Please design the pinion on the motor that rolls a robot's wrist. The motor is changed from behind, with the pinion on it, through a 92 mm opening.

From the motor's flange face: the shaft is 22 mm, with a 6 mm key, a shoulder at 18, its end at 58 and an M8 thread in that end. The pinion drives an idler with 48 teeth, module 2, 20°, whose face runs from 58 to 74 and whose axis is 82 mm away. A second idler of the same size turns on that same axis at another speed, from 25 to 41. You must not touch it.

The motor peaks at 23 N m, turns at up to 4,000 rpm and reverses constantly, in grease. Quantity: 1,000 a year.

The idler lies beyond the end of the motor's shaft, so the teeth have to overhang. A 42 mm hub grips the shaft from its shoulder at 18 out to 59, and the toothed ring follows from 57 to 75, 1 mm wider than the idler at each side.

A distance of 82 gives 34 teeth, 72 mm over the tips, which pass the 92 mm opening. Teeth along the whole length would run into the second idler, whose tips come within 32 mm of this axis. The slim hub clears them by 11. The toothed ring, 36 mm from axis to tips, still has to pass that idler when the motor is changed. It does so at a standstill, by sliding through the idler's tooth gaps, which are of the same module. The ring is 18 wide and the idlers stand 17 apart, so both must be turned into line with its teeth.

A 30 mm recess inside the teeth lets a washer and M8 screw reach the hub's end. That end stands 1 mm past the shaft, so the screw pulls the pinion against the shoulder and does not bottom on the shaft.

Tooth load is 23 / 0.034 = 676 N. The part is turned, hobbed and broached from 42CrMo4, then hardened for wear, and its bore is ground.

The model, in build123d:

```python
"""Roll pinion."""

import math
from collections import namedtuple
from build123d import *

Motor = namedtuple("Motor", "square pilot_d circle screw shaft_d shaft key flange flats stator brake encoder rotor_d shoulder")
SMALL_MOTOR = Motor(130, 110, 145, 8, 22, 58, 6, 12, 124, 118, 156, 190, 68, 18)
PLATE_X = 235
MODULE, BACKLASH = 2, 0.12
ELBOW_TEETH = (34, 42)
HubGear = namedtuple("HubGear", "teeth wide hub_d length bore screw_z")
PINION_WIDE, PINION_HUB_D, PINION_RECESS_D = 18, 42, 30
PINION_END = SMALL_MOTOR.shaft + 1  # a washer here draws each pinion against its shaft's shoulder
J5_SHAFT = (30, 20, 261.3, 1028.7)  # a neighbouring hollow shaft: outside, bore, from, to
BEND_WHEEL = HubGear(ELBOW_TEETH[1], PINION_WIDE, 44, 33, J5_SHAFT[0], 26)
J5_WHEEL_X = 259
J4_WHEEL_X = J5_WHEEL_X + BEND_WHEEL.length
ROLL_PINION_Z = J4_WHEEL_X - PLATE_X
KEY = (8, 5, 18, 3)  # DIN 6885-3: width, height, length, depth in the shaft
WAY = {"+X": Rot(0, 90, 0), "-X": Rot(0, -90, 0), "+Y": Rot(-90, 0, 0), "-Y": Rot(90, 0, 0), "+Z": Rot(0, 0, 0), "-Z": Rot(180, 0, 0)}


def at(x=0, y=0, z=0, way="+Z", turn=0):
    """A place whose z points the given way."""
    return Pos(x, y, z) * WAY[way] * Rot(0, 0, turn)


def polar(r, angle, about=(0, 0)):
    return about[0] + r * math.cos(math.radians(angle)), about[1] + r * math.sin(math.radians(angle))


def spaced(count, first=0, without=()):
    return [first + k * 360 / count for k in range(count) if k not in without]


ADD, CUT = Mode.ADD, Mode.SUBTRACT
HERE = Location()


def closed(runs):
    """The face inside arcs (three points each) and corners (one point), joined by lines."""
    edges = []
    for run, following in zip(runs, runs[1:] + runs[:1]):
        if len(run) == 3:
            edges.append(Edge.make_three_point_arc(*run))
        if (following[0] - run[-1]).length > 1e-6:
            edges.append(Edge.make_line(run[-1], following[0]))
    return Face(Wire(edges))


def outline(points):
    """A sketch through corners (x, y) or (x, y, radius)."""
    if sum(a[0] * b[1] - a[1] * b[0] for a, b in zip(points, points[1:] + points[:1])) < 0:
        points = points[::-1]
    runs = []
    for before, corner, after in zip(points[-1:] + points, points, points[1:] + points[:1]):
        p = Vector(*corner[:2])
        if len(corner) == 2:
            runs.append([p])
            continue
        u, v, r = (Vector(*before[:2]) - p).normalized(), (Vector(*after[:2]) - p).normalized(), corner[2]
        half = math.acos(u.dot(v)) / 2
        runs.append([p + u * (r / math.tan(half)), p + (u + v).normalized() * (r / math.sin(half) - r), p + v * (r / math.tan(half))])
    return closed(runs)


def oblong(x0, x1, y0, y1, r=0):
    return outline([(*p, r) if r else p for p in ((x0, y0), (x1, y0), (x1, y1), (x0, y1))])


def pad(sketch, z0, z1, place=HERE, mode=ADD, draft=0, edge=0):
    """Extrudes a sketch from z0 to z1, narrowing by the draft, with its far edge rounded."""
    with BuildPart(mode=Mode.PRIVATE) as block:
        extrude(sketch, abs(z1 - z0), dir=(0, 0, 1), taper=draft)
        if edge:
            fillet(block.faces().sort_by(Axis.Z)[-1].edges(), edge)
    solid = block.part.solid()
    add(place * Pos(0, 0, z0) * (solid if z1 > z0 else solid.mirror(Plane.XY)), mode=mode)


def turned(profile, places=HERE, mode=ADD):
    """Revolves corners (r, z) or (r, z, radius) about the z of each place."""
    solid = Solid.revolve(Plane.XZ * outline(list(profile)), 360, Axis.Z)
    add([place * solid for place in (places if isinstance(places, list) else [places])], mode=mode)


def rod(d, z0, z1, places=HERE, mode=ADD, bore=0):
    turned([(bore / 2, z0), (d / 2, z0), (d / 2, z1), (bore / 2, z1)], places, mode)


def hole(d, z0, z1, places=HERE):
    rod(d, z0, z1, places, CUT)


def half_tooth(teeth, r):
    """Half the angle that an involute tooth of 20 degrees spans at radius r."""
    pitch_r, pressure = MODULE * teeth / 2, math.radians(20)
    there = math.acos(min(pitch_r * math.cos(pressure) / r, 1))
    return math.degrees((math.pi * MODULE / 2 - BACKLASH) / (2 * pitch_r) + math.tan(pressure) - pressure - math.tan(there) + there)


def toothed(teeth):
    radii = [MODULE * (teeth / 2 + k) for k in (-1.25, -0.55, 0.25, 1)]
    flank = [(r, half_tooth(teeth, r)) for r in radii]
    runs = []
    for a in spaced(teeth):
        rising, falling = ([Vector(*polar(r, a + s * half)) for r, half in flank] for s in (-1, 1))
        if teeth < 42:
            runs += [rising[:1], rising[1:], falling[:0:-1], falling[:1]]
        else:
            runs += [[rising[k] for k in (0, 2, 3)], [falling[k] for k in (3, 2, 0)]]
    return closed(runs)


KEYWAYS = {22: (6, 13.8), 35: (10, 20.8), 30: (KEY[0], 17.2), 45: (KEY[0], 24.7)}
SET_SCREW = 6


def keyed_bore(bore, z0, z1, screw_z=None):
    wide, reach = KEYWAYS[bore]
    hole(bore, z0, z1)
    pad(oblong(0, reach, -wide / 2, wide / 2), z0, z1, mode=CUT)
    if screw_z is not None:
        hole(SET_SCREW, 0, 40, at(z=screw_z, way="+Y"))


def lead_in(bore, mouths):
    turned([(0, -0.5), (bore / 2, -0.5), (bore / 2 + 0.5, 0), (0, 0)], mouths, CUT)


z = ROLL_PINION_Z

start, end = SMALL_MOTOR.shoulder, max(PINION_END, z + PINION_WIDE)
with BuildPart() as pinion:
    rod(PINION_HUB_D, start, PINION_END)
    pad(toothed(ELBOW_TEETH[0]), z, z + PINION_WIDE)
    keyed_bore(SMALL_MOTOR.shaft_d, start, end)
    lead_in(SMALL_MOTOR.shaft_d, at(z=start, way="-Z"))
    hole(PINION_RECESS_D, PINION_END, end + 1)

result = pinion.part
```
